On top of a floor-cleaning robot, one panel carries the emergency stop button and the dark neck of a laser scanner. Take x rearward from the button's axis and heights from the tops of four posts, at x 50, y ±34 and x 84, y ±41, which take 3.5 mm tapping screws from below. The button has a 16 mm thread, a 20 mm collar and a 30 mm head whose top is 27 mm above its seat; a palm may hit it with 100 N, and fingers must reach round it to release it. The neck is 69 mm across at its foot, at x 117, and is fixed from beneath. The covers around the panel leave an opening at least 108 mm wide, rounded about x 0 and x 107; their surface lies at +12 and the deck below at −29. A scanner bracket, with its top at −1.5, passes under the rear end; it is 44 mm wide as far back as x 146.5, and 214 mm wide behind that. We need 3,000 a year.

The panel is an ABS moulding with 2.5 mm walls, as 3,000 a year repay a tool that forms the bowl, ring and bosses in one shot. Its outline is 106.6 mm wide at the foot, which leaves at least 0.7 mm to the covers round it, and it narrows upward by 1 degree for draft.

The button sits in a bowl 21 mm deep, so only 6 mm of its head stands above the surface. The bowl is about 82 mm wide at the top, which leaves 26 mm round the head for fingers. Its flat floor is about 37 mm across. For 100 N on the 20 mm collar, 3F(1 + ν)/(2πt²) × ln(18.5/10) gives about 6 MPa, low for ABS.

The neck passes through a 69.7 mm hole in a raised ring. Four 7 mm bosses with 2.8 mm pilot holes stand on the posts, so no screw shows from above. A gap in the rear wall clears the bracket's top by 1 mm.

CAD program (CadQuery, mm):

```python
"""Top panel. The button's axis stands at x = 38, y = 0, and the posts' tops lie at z = 581."""

import math
import cadquery as cq

SIDES = (-1, 1)  # left, right
THIN = 2.5
DRAFT = 1
BOSS_D = 7
PILOT = 2.8
STEP_Z = 552
HINGE_Z = 585
HINGE_SEAT_Z = HINGE_Z - 5.5
OVAL_R, OVAL_Z, STOP_X, TURRET_X, NECK_X = 52.5, 595, 38, 145, 155
BOWL_D, BOWL_FLOOR_D, BOWL_Z = 82, 44, 574
RING_Z = 601
NECK_D = 69
HEIGHT = 656
RING_GROOVE_R = 33
both = lambda *spots: [(x, s * y) for x, y in spots for s in SIDES]
OVAL_SCREWS = both((88, 34), (122, 41))
OVAL_SEAT_Z = 581


def rods(spots, z, d, length, draft):
    """Upright pins from z; with draft they grow that way."""
    pin = cq.Solid.makeCone(d / 2, d / 2 + length * math.tan(math.radians(draft)), length)
    return cq.Workplane("XY", origin=(0, 0, z)).pushPoints(spots).eachpoint(lambda loc: pin.moved(loc))


def turned(points):
    """An outline of (radius, z) turned about z."""
    return cq.Workplane("XZ").polyline(points).close().revolve(360, (0, 0, 0), (0, 1, 0))


def bore(x, z0, z1, d):
    return cq.Workplane("XY", origin=(x, 0, z0)).circle(d / 2).extrude(z1 - z0)


def oval(grow, z0, z1, draft=0):
    length, width = TURRET_X - STOP_X + 2 * (OVAL_R + grow), 2 * (OVAL_R + grow)
    return (
        cq.Workplane("XY", origin=((STOP_X + TURRET_X) / 2, 0, z0))
        .slot2D(length, width)
        .extrude(z1 - z0, taper=draft)
    )


def oval_skin(wall=0):
    top = oval(0.8 - wall, STEP_Z - wall, OVAL_Z - wall, DRAFT)
    top = top.faces(">Z").edges().fillet(THIN + 0.5 - wall)
    ring = turned([
        (0, OVAL_Z - 4),
        (OVAL_R - 3.2 - wall, OVAL_Z - 4),
        (OVAL_R - 3.6 - wall, RING_Z - 2 - wall),
        (OVAL_R - 9 - wall / 2, RING_Z - wall),
        (0, RING_Z - wall),
    ])
    bowl = turned([
        (0, BOWL_Z - wall),
        (BOWL_FLOOR_D / 2 + wall / 2, BOWL_Z - wall),
        (BOWL_D / 2 + 1 + 1.4 * wall, OVAL_Z + 1),
        (0, OVAL_Z + 1),
    ])
    bowl = bowl.faces("<Z").edges().fillet(8 + wall)
    return top.union(ring.translate((TURRET_X, 0, 0))).cut(bowl.translate((STOP_X, 0, 0)))


def oval_gate():
    """The turret bracket passes under the panel's rear end."""
    return (
        cq.Workplane("YZ", origin=(TURRET_X + 20, 0, 0))
        .polyline([(-40, STEP_Z - 5), (40, STEP_Z - 5), (38, HINGE_SEAT_Z + 1), (-38, HINGE_SEAT_Z + 1)])
        .close()
        .extrude(60)
    )


groove = turned([
    (RING_GROOVE_R, RING_Z - 0.8),
    (RING_GROOVE_R + 2, RING_Z + 0.8),
    (RING_GROOVE_R - 2, RING_Z + 0.8),
]).translate((TURRET_X, 0, 0))
bosses = oval_skin(THIN / 2).intersect(rods(OVAL_SCREWS, OVAL_SEAT_Z, BOSS_D, 20, DRAFT))
# Cored holes for tapping screws, from the seats up to the wall
pilots = oval_skin(THIN - 0.5).intersect(rods(OVAL_SCREWS, OVAL_SEAT_Z, PILOT, 30, -0.55))

panel = (
    oval_skin()
    .cut(oval_skin(THIN))
    .cut(oval_gate())
    .cut(bore(STOP_X, BOWL_Z - 5, BOWL_Z + 1, 16.2))
    .cut(bore(NECK_X, OVAL_Z, HEIGHT, NECK_D + 0.7))
    .cut(groove)
    .union(bosses)
    .cut(pilots)
)

result = panel
```
